Two 6801 ball bearings carry the upright 12 mm spindle of a small camera head, and this piece keeps their inner rings 8 mm apart. The inner rings measure 14.9 mm outside; beyond that come seals that must not be touched. A fixed ring of 18 mm bore and the same 8 mm length lies round the piece, between the outer rings. The bearings are shut in first, and the spindle, which has a 0.4 mm chamfer, is then pushed through from above without sight of the parts inside. The piece turns with the spindle at up to 45 degrees a second, carries a few newtons along the axis, and stays dry. Ten are needed a year.

A plain sleeve would space the rings, but it could drop sideways before the spindle arrives and block it. So this one has a belly. The middle is 17.4 mm across, which leaves 0.3 mm all round inside the fixed ring. The piece can't sit further off centre than that, and the spindle's 0.4 mm chamfer, with 0.3 mm more in the spacer's bore, finds the way in.

Toward each end it tapers over 1.5 mm to 14.5 mm. The end faces therefore bear on the 14.9 mm inner rings only and stay off the seals.

The bore is 12.1 mm, loose on the spindle, because the bearings do the centring. The load is slight, so 6061 aluminium is enough. It is turned from bar, with the 8 mm length held closely so that it matches the outer ring.

The part in CadQuery (millimetres):

```python
"""Pan spacer. Between the inner rings; its belly centres it in the outer spacer until the spindle is in"""

import cadquery as cq

BEARING = {"6002": (15, 32, 9, 20.4), "6801": (12, 21, 5, 14.9), "685": (5, 11, 5, 6.9)}  # bore, outside, width, inner ring
SPINDLE_D = BEARING["6801"][0]
TOWER_THROAT = 18
PAN_SPACER_L = 8
GEAR_NECK_D = 14.5

# Half section (radius, z) of a round piece.
PAN_SPACER = [(SPINDLE_D / 2 + 0.05, 0), (GEAR_NECK_D / 2, 0), (TOWER_THROAT / 2 - 0.3, 1.5), (TOWER_THROAT / 2 - 0.3, PAN_SPACER_L - 1.5),
              (GEAR_NECK_D / 2, PAN_SPACER_L), (SPINDLE_D / 2 + 0.05, PAN_SPACER_L)]

spacer = (
    cq.Workplane("XZ")
    .polyline(PAN_SPACER)
    .close()
    .revolve(360, (0, 0, 0), (0, 1, 0))
    .faces("<Z or >Z")
    .edges(cq.selectors.RadiusNthSelector(0))
    .chamfer(0.3)
)

result = spacer
```
